- Keeps rain out of the seam between a robot's front and rear covers, above its electronics.
- Datum: robot's centre line, midway between the axles; x forward, z up from the ground.
- Front cover: underside at z 207, level to y ±51, then falling by 24 degrees to its tips at y ±99. Its rear edge runs from x 33 in the middle to x 36.5 at the tips.
- Roof deck under it begins at x 36.
- Rear cover: front lip at x 32, y ±49; above z 204 its bend curves back, to x 31.9 at z 205 and x 30.6 at z 207. At each end of the lip an open bend relief, 2 to 3 mm wide, runs back to x 26. The wings' undersides lie about 0.4 mm below the front cover's.
- The rear cover is removed for service and slides forward into place.
- Hull flanks at the tips' height: outside at y ±66. Water must leave beyond them.
- 100 a year; outdoors.

The joint has two shapes, so the seal has two widths. In the middle there is only the gap between the rear cover's lip and the roof deck. There the strip is 6 mm wide, with its rear edge at x 30, 2 mm behind the lip's face. It needs that much because the lip's bend curves away from it: the lip squeezes it by 0.6 mm at the top and 1.9 mm at the bottom. A bent cover of this length can be 0.5 mm out, and the lip then still touches the strip over its whole thickness. With its edge at x 31.5, the strip would be pressed by less than 0.4 mm, and only on the lower half of its thickness, so such a cover would leave the seam open.

Under the sloping sides there is room, and the strip widens to 18 mm. Part is stuck to the front cover, and the rest reaches under the rear cover's wing, which presses on it. The glue is on the upper face, so that rest would stick to the wing and tear when the cover comes off. Once the strip is on, the glue left bare behind the front cover's edge is therefore covered with polyester film, 0.05 mm thick and trimmed to the strip's edge. The rear cover's front is held slightly raised as it slides on, so that the wings' edges ride over the film and don't catch it.

It ends at y ±98, just inside the front cover's tips and well outside the flanks, so water that follows the seam drips off outside the hull.

I cut it flat from 2 mm self-adhesive foam, closed-cell EPDM, which doesn't soak up water. It is soft enough to take both 24 degree folds as it is stuck on, so one piece covers the seam without a joint.

It doesn't close the bend reliefs at the ends of the rear cover's lip: about 4 mm of each lies open behind the strip, and rain falls through. I have asked the rear cover's designer to have both filled with neutral-cure silicone, from the lip's face back to x 26 and flush with the sheet, after the cover is painted; it must cure before the cover is fitted.

The model below is the foam alone, before the lip squeezes it, without the film and the silicone.

The part in build123d (millimetres):

```python
"""Seam seal. Self-adhesive foam under the front cover's rear edge; the rear cover's lip and wings press on it, and rain runs off its ends, outside the flanks"""

from math import atan2, cos, degrees, radians, sin, tan
from build123d import *

LEFT, RIGHT = SIDES = (1, -1)
SHEET_T = 1.52
RELIEF = 1.5
LEDGE = 2.5
CORNER_R = 2
DECK_Z = 207
BULKHEAD_X = 36
ROOF_Z = DECK_Z + SHEET_T
SEAM_X, SEAM_Y, COVER_GAP, COVER_DROOP = 32, 51, 1, 24
COVER_FRONT_X = 228
COVER_FRONT_Y = 47
SEAL_T, SEAL_PRESS, SEAL_LAP, SEAL_END_Y = 2, 2, 7, 98  # foam under the covers' seam; it starts 2 behind the lip's face, since the lip's bend curves away from it


def over(plane, x, y):
    """The point of a sloping plane above x, y."""
    n, o = plane.z_dir, plane.origin
    return Vector(x, y, o.Z - (n.X * (x - o.X) + n.Y * (y - o.Y)) / n.Z)


def drooping(a, b, side):
    """The plane through the line a-b that falls away to that side."""
    fall = Vector(0, side * cos(radians(COVER_DROOP)), -sin(radians(COVER_DROOP)))
    return Plane(a, z_dir=(Vector(b) - Vector(a)).cross(fall))


def both_sides(half):
    """A symmetric outline from its left half."""
    return [*half, *((x, -y, z) for x, y, z in reversed(half))]


class Flat:
    """One flat of a bent sheet. Its corners lie on the outer face, where the flats would meet if the bends were sharp."""

    def __init__(self, corners, outward, thick):
        corners = [Vector(c) for c in corners]
        area = sum((a.cross(b) for a, b in zip(corners, corners[1:] + corners[:1])), Vector())
        way = 1 if area.dot(Vector(outward)) > 0 else -1
        self.corners, self.normal, self.thick = corners[::way], area.normalized() * way, thick
        self.bends, self.children = {}, []

    def along(self, i):
        return (self.corners[(i + 1) % len(self.corners)] - self.corners[i]).normalized()

    def inward(self, i):
        return self.normal.cross(self.along(i))

    def side(self, a, b):
        """The number of the side on which a and b lie."""
        return next(i for i, c in enumerate(self.corners) if all(abs((Vector(p) - c).dot(self.inward(i))) < 1e-6 for p in (a, b)))

    def turned(self, a, b, angle):
        """The plane that is reached by bending down by that angle along a-b."""
        return Plane(a, z_dir=self.normal * cos(radians(angle)) - self.inward(self.side(a, b)) * sin(radians(angle)))

    def fold(self, a, b, *others):
        """The next flat, bent along a-b; its other corners follow from b round to a."""
        i, a, b = self.side(a, b), Vector(a), Vector(b)
        corners = [a, b, *map(Vector, others)]
        area = sum((p.cross(q) for p, q in zip(corners, corners[1:] + corners[:1])), Vector())
        child = Flat(corners, -area if (b - a).dot(self.along(i)) > 0 else area, self.thick)
        j = child.side(a, b)
        self.bends[i] = child.bends[j] = Bend(self, i, child, j)
        self.children.append(self.bends[i])
        return child

    def flange(self, a, b, reach):
        """A rectangular flat along a-b."""
        return self.fold(a, b, Vector(b) + Vector(reach), Vector(a) + Vector(reach))

    def corner(self, i):
        """Corner i, moved back to where the bends beside it begin."""
        h = (i - 1) % len(self.corners)
        u, v = self.inward(h), self.inward(i)
        p, q, g = *(self.bends[k].setback if k in self.bends else 0 for k in (h, i)), u.dot(v)
        return self.corners[i] + (u * (p - g * q) + v * (q - g * p)) / (1 - g * g)

    def ends(self, i):
        """The ends of side i, short of any bend that meets it."""
        h, k = (i - 1) % len(self.corners), (i + 1) % len(self.corners)
        return self.corner(i) + self.along(i) * RELIEF * (h in self.bends), self.corner(k) - self.along(i) * RELIEF * (k in self.bends)

    def sketch(self):
        points, free, count = [], [], len(self.corners)
        for i in range(count):
            h, corner = (i - 1) % count, self.corner(i)
            before = [self.bends[h].ends(self)[1]] if h in self.bends else []
            after = [self.bends[i].ends(self)[0]] if i in self.bends else []
            far = [p for p in before + after if (p - corner).length > LEDGE]
            if not before + after:
                free.append(corner)
            points += before + [corner] * (len(far) == len(before + after)) + after
        plane = Plane(self.corners[0], x_dir=self.along(0), z_dir=self.normal)
        with BuildSketch(plane) as outline:
            Polygon(*[tuple(plane.to_local_coords(p))[:2] for p in points], align=None)
            if free:
                fillet([outline.vertices().sort_by_distance(plane.to_local_coords(p))[0] for p in free], CORNER_R)
        return outline.sketch


class Bend:
    """The bend between two flats, at an inner radius of one thickness."""

    def __init__(self, flat, i, child, j):
        self.flat, self.child, self.sides, self.way = flat, child, {flat: i, child: j}, flat.along(i)
        self.angle = degrees(atan2(flat.normal.cross(child.normal).dot(self.way), flat.normal.dot(child.normal)))
        self.depth = 2 * flat.thick if self.angle > 0 else -flat.thick  # of its axis, under the outer face
        self.setback = self.depth * tan(radians(self.angle / 2))

    def ends(self, flat):
        spans = [sorted(p.dot(self.way) for p in f.ends(i)) for f, i in self.sides.items()]
        start = flat.corner(self.sides[flat])
        ends = [start + self.way * (s - start.dot(self.way)) for s in (max(s[0] for s in spans), min(s[1] for s in spans))]
        return ends if flat is self.flat else ends[::-1]

    def axis(self):
        return Axis(self.ends(self.flat)[0] - self.flat.normal * self.depth, self.way if self.angle > 0 else -self.way)

    def sketch(self):
        a, b = self.ends(self.flat)
        down = self.flat.normal * -self.flat.thick
        return Face(Wire.make_polygon([a, b, b + down, a + down]))


def fold_up(flat):
    """Adds a flat, with all that is bent from it, to the part that is being built."""
    extrude(flat.sketch(), amount=flat.thick, dir=-flat.normal)
    for bend in flat.children:
        revolve(bend.sketch(), bend.axis(), abs(bend.angle))
        fold_up(bend.child)


rear_x, front_x, z = SEAM_X - SEAL_PRESS, BULKHEAD_X, ROOF_Z - SHEET_T
slopes = {side: drooping((SEAM_X + COVER_GAP, side * SEAM_Y, ROOF_Z), (COVER_FRONT_X, side * COVER_FRONT_Y, ROOF_Z), side) for side in SIDES}
slopes = {side: slope.offset(-SHEET_T if slope.z_dir.Z > 0 else SHEET_T) for side, slope in slopes.items()}
fold = slopes[LEFT].intersect(Plane.XY.offset(z))
root = [tuple(fold.intersect(Plane.YZ.offset(x))) for x in (rear_x, front_x)]
middle = Flat(both_sides(root), (0, 0, 1), SEAL_T)  # glue on top; polyester film covers it behind the front cover's edge
for side, slope in slopes.items():
    outline = [(front_x + SEAL_LAP, SEAM_Y + SEAL_LAP), (front_x + SEAL_LAP, SEAL_END_Y), (SEAM_X - SEAL_LAP, SEAL_END_Y), (SEAM_X - SEAL_LAP, SEAM_Y + SEAL_LAP)]
    middle.fold(*[(x, side * y, z) for x, y, z in root], *[over(slope, x, side * y) for x, y in outline])
with BuildPart() as seal:
    fold_up(middle)

result = seal.part
```
